Main housing of a robot joint, 2,000 a year. Heights run forward from its rear face.
- Rear: 53 mm cover with 42.9 × 1 spigot and a flat 25 from the axis at -90°; four M2 on 49 circle from 45°. Link: six M2.5 on 48 circle from 0°.
- Board: 41 across, front face at 1.5; three M2 on 36 circle at 90°, 236°, 304°. Sockets face -90°; tongue 15.4 wide, front socket 8.3 × 2.
- Stator: bore 22, flat 10.5 out at 90°, from 7.5 to 17.3; coils 1.5 longer each end. Rotor round it: 46 across, 7.4 to 20.5.
- Bearings 12 × 3.5 at both stator ends; 16 mm magnet turns behind.
- Motor plug: 4 wide, radius 17.8, -30° to 64°, reaches the board.
- Gear unit: 49.98 across, back to 20.9; six radial M2 countersunk at 31.5 from 0°; 53 mm ring meets the front at 35.
- 18 N m torque or tilt; motor heat leaves rearward.

The rotor and the gears must share one axis, so both bearing seats and the 50 mm gear bore are cut in one chucking. That favours 6061 bar, turned, then milled and anodised; a casting would need the same boring.

A hollow boss carries the stator outside and the bearings inside. It measures 21.96 mm, which leaves 0.04 for the bond, and its flat sets the stator's angle. An 11 mm bore between the bearing seats forms their shoulders.

The boss stands on a 1.5 mm web, which takes the motor's heat to the rim. A 4.2 mm curved slot in the web passes the plug. Three lugs behind it hold the board.

The motor space is 47.6 mm, 0.8 clear of the rotor, with a 2.7 mm wall. Round the gears the wall is 1.5 mm, just enough for countersinks 1.3 deep. The rear holes are 5.8 deep and stop 1.2 short of the motor space. The side opening is 16.4 wide at the board and 11 at the front socket.

The part in CadQuery (millimetres):

```python
"""Barrel. Its rear face is at z = 0; a name that ends in _Z is a distance from the cover's rear face, 3 mm (COVER_T) further back."""

import math
import cadquery as cq

EDGE, LEAD_IN = 0.2, 0.3
SLIP = 0.04  # play of a pilot or a bonded seat, taken off the shaft
CLEARANCE = {2: 2.2, 2.5: 2.7}  # ISO 273 fine clearance holes
BODY_D = 53
COVER_T = 3
SEAM_Z = 38
FLAT_Y = -25
FLAT_END_Z = 8.5
MOUNT_M = 2.5
MOUNT_PCD = 48
MOUNTS = 6
COVER_M, COVER_PCD, COVER_SCREWS, COVER_ANGLE = 2, 49, 4, 45
RADIAL_M, RADIAL_SCREWS, RADIAL_Z, RADIAL_SINK_D = 2, 6, 34.5, 4.8
ROOM_D = 43
BOARD_T = 1.2
BOARD_Z = 3.3
GATE_W, SETUP_GATE_W, GATE_R = 16.4, 11, 0.5  # openings for the sockets
BOARD_M, BOARD_PCD, BOARD_ANGLES = 2, 36, (90, 236, 304)
LUG_W, LUG_FILLET = 5, 2.2
REAR_DRILL = 5.8
WEB_Z, WEB_T = 7, 1.5
SEAT_Z = BOARD_Z + BOARD_T
LEAD_R = 17.8
LEAD_SLOT_W = 4.2
PHASE_ANGLES = (-30, 0, 30)
NTC_ANGLES = (52, 64)
STATOR_BORE = 22
STATOR_FLAT = 10.5
STATOR_Z = 10.5
SHEET_T = 0.35
SHEETS = 28
BOSS_FOOT_D, MOAT_D, LEDGE_Z, MOTOR_BORE = 24, 47.6, 10, 48
STACK = SHEETS * SHEET_T
BOSS_END_Z = STATOR_Z + STACK
ROTOR_BEARING_D = 12
ROTOR_BEARING_W = 3.5
BOSS_BORE, ENCODER_ROOM_D = 11, 18
BEARING_SEAT_D = ROTOR_BEARING_D - 0.01
GEAR_SEAT_D = 50
GEAR_SEAT_Z = 23.6


def polar(r, angle):
    return r * math.cos(math.radians(angle)), r * math.sin(math.radians(angle))


def spaced(count, start=0):
    return [start + 360 * k / count for k in range(count)]


def circle_of(pcd, angles):
    return [polar(pcd / 2, a) for a in angles]


MOUNT_XY = circle_of(MOUNT_PCD, spaced(MOUNTS))
COVER_XY = circle_of(COVER_PCD, spaced(COVER_SCREWS, COVER_ANGLE))
BOARD_XY = circle_of(BOARD_PCD, BOARD_ANGLES)


def contour(*corners, origin=0):
    """The half section of a turned piece as (radius, z), from corners (diameter, z) or (diameter, z, chamfer)."""
    at = [cq.Vector(c[0] / 2, c[1] - origin, 0) for c in corners]
    points = []
    for k, corner in enumerate(corners):
        ways = [(at[n % len(at)] - at[k]).normalized() * corner[2] for n in (k - 1, k + 1)] if len(corner) > 2 else [cq.Vector(0, 0, 0)]
        points += [(round((at[k] + way).x, 4), round((at[k] + way).y, 4)) for way in ways]
    return points


def level(z):
    return cq.Workplane("XY", origin=(0, 0, z - COVER_T))


def radial(r, angle, z):
    """A place on a cylinder, with its z pointing outward."""
    return cq.Plane(origin=(*polar(r, angle), z), xDir=(0, 0, -1), normal=(*polar(1, angle), 0))


def gate(width, height):
    """The way from the board's room out to the flat."""
    return cq.Workplane("XY").center(0, -0.3 * BODY_D).rect(width, 0.6 * BODY_D).extrude(height)


def room_with_gate(d, height):
    return (
        cq.Workplane("XY").circle(d / 2).extrude(height)
        .union(gate(GATE_W, height))
        .edges("|Z").filter(lambda e: -d / 2 < e.Center().y < -GATE_W / 2)
        .fillet(GATE_R)
    )


def room_between_lugs(height):
    room = cq.Workplane("XY").circle(ROOM_D / 2).extrude(height)
    for angle in BOARD_ANGLES:
        lug = (
            cq.Workplane("XY")
            .pushPoints(circle_of(BOARD_PCD + LUG_W, [angle]))
            .slot2D(2 * LUG_W, LUG_W, angle)
            .extrude(height)
        )
        room = room.cut(lug)
    return (
        room.edges("|Z")
        .filter(lambda e: math.hypot(e.Center().x, e.Center().y) > ROOM_D / 2 - EDGE and abs(e.Center().y) > EDGE)
        .fillet(LUG_FILLET)
        .union(gate(SETUP_GATE_W, height))
    )


def lead_slot(width=LEAD_SLOT_W):
    start, end = PHASE_ANGLES[0], NTC_ANGLES[-1]
    middle = (start + end) / 2
    inner, outer = LEAD_R - width / 2, LEAD_R + width / 2
    return (
        level(WEB_Z)
        .moveTo(*polar(outer, start))
        .threePointArc(polar(outer, middle), polar(outer, end))
        .tangentArcPoint(polar(inner, end), relative=False)
        .threePointArc(polar(inner, middle), polar(inner, start))
        .tangentArcPoint(polar(outer, start), relative=False)
        .close()
        .extrude(WEB_T)
    )


def stator_boss(play=0):
    """The boss in the stator's bore, with the flat that clocks it."""
    r, flat = (STATOR_BORE - play) / 2, STATOR_FLAT - play / 2
    x = math.sqrt(r**2 - flat**2)
    return (
        level(STATOR_Z)
        .moveTo(-x, flat).threePointArc((0, -r), (x, flat)).close()
        .extrude(STACK)
        .faces(">Z").edges().chamfer(LEAD_IN)
    )


BARREL = contour(
    (BODY_D, COVER_T, EDGE / 2), (BODY_D, SEAM_Z, EDGE / 2), (GEAR_SEAT_D, SEAM_Z, LEAD_IN), (GEAR_SEAT_D, GEAR_SEAT_Z),
    (MOTOR_BORE, GEAR_SEAT_Z), (MOTOR_BORE, BOSS_END_Z), (BEARING_SEAT_D, BOSS_END_Z, LEAD_IN),
    (BEARING_SEAT_D, BOSS_END_Z - ROTOR_BEARING_W), (BOSS_BORE, BOSS_END_Z - ROTOR_BEARING_W),
    (BOSS_BORE, STATOR_Z + ROTOR_BEARING_W), (BEARING_SEAT_D, STATOR_Z + ROTOR_BEARING_W), (BEARING_SEAT_D, STATOR_Z, LEAD_IN),
    (ENCODER_ROOM_D, STATOR_Z), (ENCODER_ROOM_D, SEAT_Z), (ROOM_D, SEAT_Z), (ROOM_D, COVER_T, LEAD_IN), origin=COVER_T)

barrel = cq.Workplane("XZ").polyline(BARREL).close().revolve(360, (0, 0, 0), (0, 1, 0))

# moat for the motor round the stator's boss
barrel = barrel.cut(level(STATOR_Z).circle(MOAT_D / 2).extrude(STACK).cut(stator_boss(SLIP)))
for d, z in ((MOAT_D, LEDGE_Z), (ROOM_D, WEB_Z + WEB_T)):
    barrel = barrel.cut(level(z).circle(d / 2).circle(BOSS_FOOT_D / 2).extrude(STATOR_Z - z))

barrel = barrel.cut(room_between_lugs(WEB_Z - COVER_T))
barrel = barrel.cut(room_with_gate(ROOM_D, SEAT_Z - COVER_T))

# flat at the sockets
barrel = barrel.cut(
    cq.Workplane("XY").center(0, FLAT_Y - BODY_D / 2).rect(BODY_D, BODY_D).extrude(FLAT_END_Z - COVER_T)
)

# slot for the motor's plug
barrel = barrel.cut(lead_slot())

# threads for the link and the cover
barrel = barrel.cut(cq.Workplane("XY").pushPoints(MOUNT_XY).circle(MOUNT_M / 2).extrude(REAR_DRILL))
barrel = barrel.cut(cq.Workplane("XY").pushPoints(COVER_XY).circle(COVER_M / 2).extrude(REAR_DRILL))

# threads for the board
barrel = barrel.cut(cq.Workplane("XY").pushPoints(BOARD_XY).circle(BOARD_M / 2).extrude(SEAM_Z))

for a in spaced(RADIAL_SCREWS):
    barrel = (
        barrel.copyWorkplane(cq.Workplane(radial(BODY_D / 2 + EDGE, a, RADIAL_Z - COVER_T)))
        .pushPoints([(0, 0)])
        .cskHole(CLEARANCE[RADIAL_M], RADIAL_SINK_D + 2 * EDGE, 90, depth=BODY_D - GEAR_SEAT_D + EDGE)
    )

result = barrel
```
